Fifty small covers a year are needed to hide the air elbows on a soft robot hand. Each elbow sits on a flat, which is the datum.

- The elbow leaves the flat with a hexagon, 8 mm across flats and 3.5 mm thick, and runs 16 mm out.
- There it turns upward through a ball 10 mm across. Its upright body is 10 mm across, with an 8 mm release button on top that ends 20 mm above the turn.
- A 4 mm air line leaves through the button.
- A knitted cuff covers the first 3 mm from the flat.
- The cover goes on after the elbow is tight and before the line is pushed in. It comes off for washing and must not press the button.

Pressing the release button would let the air line go, so the cover's lid has to stay off it. Inside, the lid is 20.5 mm above the turn, half a millimetre over the button. Its hem turns in to a 5 mm mouth, which passes the 4 mm line without gripping it.

The cover is a small elbow-shaped sock of plain knit, 1 mm thick, set with steam over a last. The upright leg is 11 mm inside, loose on the 10 mm body, and closes in a round bottom under the ball. A side arm with a 9.4 mm bore clears the hexagon's corners and starts 3 mm from the flat, where the cuff ends.

It has no opening to fasten. The knit stretches round the elbow's corner as it is pulled on. A raised hem runs round the leg at 18 mm.

CAD program (CadQuery, mm):

```python
"""Port cover."""

import math

import cadquery as cq

KNIT = 1
FOLD_R = 1.1
RIDGE_R = 1.7
RIDGE_H = 0.5
CUFF_NECK_D = 9.4
CUFF_W = 23
PLUG_AF = 17
ELBOW_REACH = 16
SOCK_D, SOCK_H, SOCK_HEM_AT, SOCK_MOUTH, SOCK_LIP = 13, 22, 18, 5, 0.5


def port_form(grow, past=0):
    """About the seat of the elbow that it covers. Its hem is turned in round the air line."""
    r, start, lid = SOCK_D / 2 - KNIT, (CUFF_W - PLUG_AF) / 2 - past, SOCK_H - SOCK_LIP - KNIT + grow
    leg_r, mouth_r = r + grow, SOCK_MOUTH / 2 + grow
    fold_out, fold_in = FOLD_R + grow, FOLD_R - grow
    leg = (
        cq.Workplane("XZ", origin=(ELBOW_REACH, 0, 0))
        .moveTo(0, -leg_r)
        .threePointArc((leg_r * math.sqrt(0.5), -leg_r * math.sqrt(0.5)), (leg_r, 0))
        .lineTo(leg_r, lid - fold_out)
        .tangentArcPoint((leg_r - fold_out, lid), relative=False)
        .lineTo(mouth_r + fold_in, lid)
        .tangentArcPoint((mouth_r, lid + fold_in), relative=False)
        .lineTo(mouth_r, SOCK_H + past)
        .lineTo(0, SOCK_H + past)
        .close()
        .revolve(360, (0, 0, 0), (0, 1, 0))
    )
    ridge = (
        cq.Workplane("XZ", origin=(ELBOW_REACH, 0, 0))
        .moveTo(r + RIDGE_H - RIDGE_R, SOCK_HEM_AT)
        .circle(RIDGE_R + grow)
        .revolve(360, (0, 0, 0), (0, 1, 0))
    )
    neck = (
        cq.Workplane("YZ", origin=(start, 0, 0))
        .circle(CUFF_NECK_D / 2 + grow)
        .extrude(ELBOW_REACH - start)
    )
    return leg.union(ridge).union(neck)


cover = port_form(KNIT).cut(port_form(0, 3))

result = cover
```
